Three equal strips in parallel are the part of our fuse that melts. Together they carry 100 A at 500 V AC, under 0.72 milliohm cold. They need at least 21,200 A²s to melt in a short circuit. They must hold 125 A and open at 160 A, helped by a tin slug, 1 mm across and 4.5 long, melted onto each.

Measure x from mid-length, away from the striker. The strips are welded to the outer faces of two end plates at x = ±27.7, in recesses 0.3 deep that are flat to 8 mm radius. They pass through slots 5.8 wide whose outer edges are 4.9 from the axis, and are threaded from the striker end. The sand-filled bore is 15; leave 2 mm of sand. A rubber sleeve, 7.2 across, ends at x = -5.5, and arcs must start beyond it.

We use 300,000 a year.

Copper keeps the cost down, and the tin lets it open at a low overload. At 300,000 a year it is pierced and notched in a die, from strip of the finished width, and then bent.

Each strip is 5 x 0.16 with its outer face 4.7 from the axis, which leaves 2.2 mm of sand at the edges. At 100 V a row, 500 V needs five rows. They are 5.5 apart from x = -2.5, 3 mm beyond the sleeve.

In each row a 2.08 hole and two half-round notches leave two necks 0.42 wide. That is wider than the metal is thick, so they can be punched. The three strips have 0.40 mm² of neck, for which I estimate 25,000 A²s and 0.66 milliohm, both to be tested.

A V-shaped trough, 1 mm deep, holds the tin flush between the second and third rows.

The ends fold outward as 2.5 mm tabs and lie inside the recesses. The far one stays straight until the strip has been threaded.

The part in CadQuery (millimetres):

```python
"""Element. Along x, outer face on z = 0, tabs upward; the far tab is folded in place."""

from math import cos, radians, tan
import cadquery as cq

LENGTH = 58
CAP_T = 0.5
DISH_H = 0.3
DISC_T = 0.5
INNER_AT = CAP_T + DISC_T
DISH_AT = INNER_AT + DISH_H
SPAN = LENGTH - 2 * DISH_AT
STROKE = 7.5  # IEC 60269-2 striker: 7 to 10 out when fired
COLLAR_L = 4
COLLAR_AT = CAP_T + STROKE
SPRING_AT = COLLAR_AT + COLLAR_L
SPRING_L = 10
PIN_L = SPRING_AT + SPRING_L  # depth of the striker pin's inner end under the cap's face
FLOOR_T = 0.5
GUIDE_END = PIN_L + FLOOR_T
BOOT_FLOOR = 1
BOOT_END = GUIDE_END + BOOT_FLOOR
STRIP_W, STRIP_T = 5, 0.16
TAB_L, FOLD_R = 2.5, 0.2
STRIP_REACH = SPAN / 2 + TAB_L  # the far tab's tip before folding
NECK_ROWS, NECK_PITCH, NECK_W = 5, 5.5, 0.42  # 100 V a row
NECK_CLEAR = 3  # from the rubber sleeve to the first row
ROWS = [BOOT_END + NECK_CLEAR + n * NECK_PITCH - LENGTH / 2 for n in range(NECK_ROWS)]  # from mid-length
NOTCH_D = STRIP_W / 2 - NECK_W
TIN_D = 1
TIN_X = ROWS[1] + NECK_PITCH / 2  # between the two hottest rows
TROUGH_ANGLE = 60
TROUGH_APEX = TIN_D / 2 * (1 + 1 / cos(radians(TROUGH_ANGLE)))  # the tin lies flush
TROUGH_LIP = TROUGH_APEX / tan(radians(TROUGH_ANGLE))
folded = True

far_end = [(SPAN / 2, 0), (SPAN / 2, TAB_L)] if folded else [(STRIP_REACH, 0)]
trough = [(TIN_X - TROUGH_LIP, 0), (TIN_X, -TROUGH_APEX), (TIN_X + TROUGH_LIP, 0)]
path = [(-SPAN / 2, TAB_L), (-SPAN / 2, 0), *trough, *far_end]
radii = [FOLD_R, FOLD_R + STRIP_T, TIN_D / 2, FOLD_R + STRIP_T, FOLD_R]

# the underside, one strip thickness out
under_x = SPAN / 2 + STRIP_T
under_lip = TROUGH_LIP + STRIP_T * tan(radians(TROUGH_ANGLE / 2))
under_apex = TROUGH_APEX + STRIP_T / cos(radians(TROUGH_ANGLE))
under_end = [(under_x, -STRIP_T), (under_x, TAB_L)] if folded else [(STRIP_REACH, -STRIP_T)]
under_trough = [(TIN_X - under_lip, -STRIP_T), (TIN_X, -under_apex), (TIN_X + under_lip, -STRIP_T)]
under = [(-under_x, TAB_L), (-under_x, -STRIP_T), *under_trough, *under_end]
under_radii = [FOLD_R + STRIP_T, FOLD_R, TIN_D / 2 + STRIP_T, FOLD_R, FOLD_R + STRIP_T]

element = cq.Workplane("XZ").polyline(path + under[::-1]).close().extrude(STRIP_W / 2, both=True)

# bends: the upper side first, so the trough keeps its wall
bends = [*zip(path[1:-1], radii), *zip(under[1:-1], under_radii)]
for (x, z), radius in bends:
    element = element.edges(cq.selectors.NearestToPointSelector((x, 0, z))).fillet(radius)

# a hole and two notches leave two necks
notches = (
    cq.Workplane("XY")
    .pushPoints([(x, y) for x in ROWS for y in (-STRIP_W / 2, 0, STRIP_W / 2)])
    .circle(NOTCH_D / 2)
    .extrude(2 * STRIP_T, both=True)
)

result = element.cut(notches)
```
